This part locks a two-pronged iron in a wooden plane and steers its shavings out. Measure up the iron's face from the cutting edge, and sideways from the mortise's closed side.

1. The gap between iron and wooden breast is 1.1 mm at the edge and opens at 11.5°. The mortise is 8 mm wide and leaves the stock 98.5 mm up.
2. Up to 66 mm, the side opposite the closed one is open, and all shavings must leave that way.
3. The board's face runs 2.5 mm from the closed side. Nothing may stand in the shavings' path beyond it at the lower end.
4. No shaving may get between this part and the breast.
5. Cutting pushes the iron up with 138 N.
6. It is driven by mallet and removed often, in an unheated workshop.
7. Annual quantity: 400.

To keep shavings off the breast, the wedge fills the gap right down to its tip, 10 mm above the edge, where it is 3.2 mm thick. It is bevelled only sideways. A ramp 24 mm long takes 5.6 mm off the open side and leaves 2 mm at the tip. With 0.2 mm of side clearance, the tip ends 2.2 mm from the closed side, behind the board's face, and the ramp turns the shavings out.

Beech is routed from 7.6 mm strip, with the grain along the taper. Its friction of about 0.4 holds up to 22° on each face, so the 11.5° taper locks. Whether a mallet tap grips well enough against 138 N is to be tested.

The head stands clear of the stock. It swells from a 19 mm neck to about 30 mm, and a tap under that overhang drives the wedge out. The inner corner there has the cutter's 1.6 mm radius.

The model, in FreeCAD:

```python
"""Tonguing wedge: x up the iron's face from its edge, y toward the breast, z from the wedge's open side toward the mortise's closed side."""

import FreeCAD as App
import Part
from FreeCAD import Vector
from math import atan, cos, radians, sin, tan

SHAVING = 0.2  # the edges stand so far below the sole
BED, BREAST = 55, 65.5
MORTISE_W = 8
TONGUE_MOUTH = 8  # at the sole
TONGUE_IRON_L, TONGUE_IRON_T = 196, 5.5  # thickness at the edge
TOP_T = 2
WEDGE_T = MORTISE_W - 0.4
POINT_X = 10
TONGUE_NECK = (106, 138)
NECK_W, HOLLOW_L = 19, 8
NECK_R = 1.6  # the cutter's radius under the finial
FINIAL = [(12, 30), (34, 19), (38, 9), (29, 0)]  # ends of its arcs, from the neck
RAMP_L = 24
TONGUE_RAMP = WEDGE_T - 2


def wedge_width(x):
    """From the iron's face to the breast, x above the edge."""
    wedge_angle = radians(BREAST - BED) + atan((TONGUE_IRON_T - TOP_T) / TONGUE_IRON_L)
    opening = TONGUE_MOUTH - SHAVING / tan(radians(BED)) - TONGUE_IRON_T / sin(radians(BED))
    gap = opening * sin(radians(BREAST)) + SHAVING * cos(radians(BREAST))
    return gap / cos(wedge_angle) + x * tan(wedge_angle)


def tangent_arc(start, tangent, end):
    """Arc from start to end that leaves start along the unit vector tangent."""
    chord = end - start
    length = chord.Length
    chord.normalize()
    middle = start + (tangent + chord) * (length / (2 * (1 + tangent.dot(chord))))
    return Part.Arc(start, middle, end).toShape()


shoulder_x, finial_x = TONGUE_NECK
neck = Vector(finial_x, NECK_W, 0)
hollow = Vector(shoulder_x + HOLLOW_L, NECK_W, 0)
shoulder = Vector(shoulder_x, wedge_width(shoulder_x), 0)

# tight on the breast down to its tip, so that no shaving gets between them
blade = [
    Part.LineSegment(neck, hollow).toShape(),
    tangent_arc(hollow, Vector(-1, 0, 0), shoulder),
]
blade += Part.makePolygon([
    shoulder,
    Vector(POINT_X, wedge_width(POINT_X), 0),
    Vector(POINT_X, 0, 0),
    Vector(finial_x + FINIAL[-1][0], 0, 0),
]).Edges

finial = []
start, tangent = neck, Vector(0, 1, 0)
for x, y in FINIAL:
    end = Vector(finial_x + x, y, 0)
    arc = tangent_arc(start, tangent, end)
    finial.append(arc)
    start, tangent = end, arc.tangentAt(arc.LastParameter)

outline = Part.Wire(blade + finial[::-1])
wedge = Part.Face(outline).extrude(Vector(0, 0, WEDGE_T))

neck_middle = neck + Vector(0, 0, WEDGE_T / 2)
neck_edge = min(wedge.Edges, key=lambda e: e.CenterOfMass.distanceToPoint(neck_middle))
wedge = wedge.makeFillet(NECK_R, [neck_edge])

# ramp that starts behind the board's face and turns the shavings out sideways
ramp = Part.Face(Part.makePolygon([
    Vector(POINT_X, -NECK_W, 0),
    Vector(POINT_X + RAMP_L, -NECK_W, 0),
    Vector(POINT_X, -NECK_W, TONGUE_RAMP),
    Vector(POINT_X, -NECK_W, 0),
])).extrude(Vector(0, 2 * NECK_W, 0))

result = wedge.cut(ramp)
Part.show(result)
```
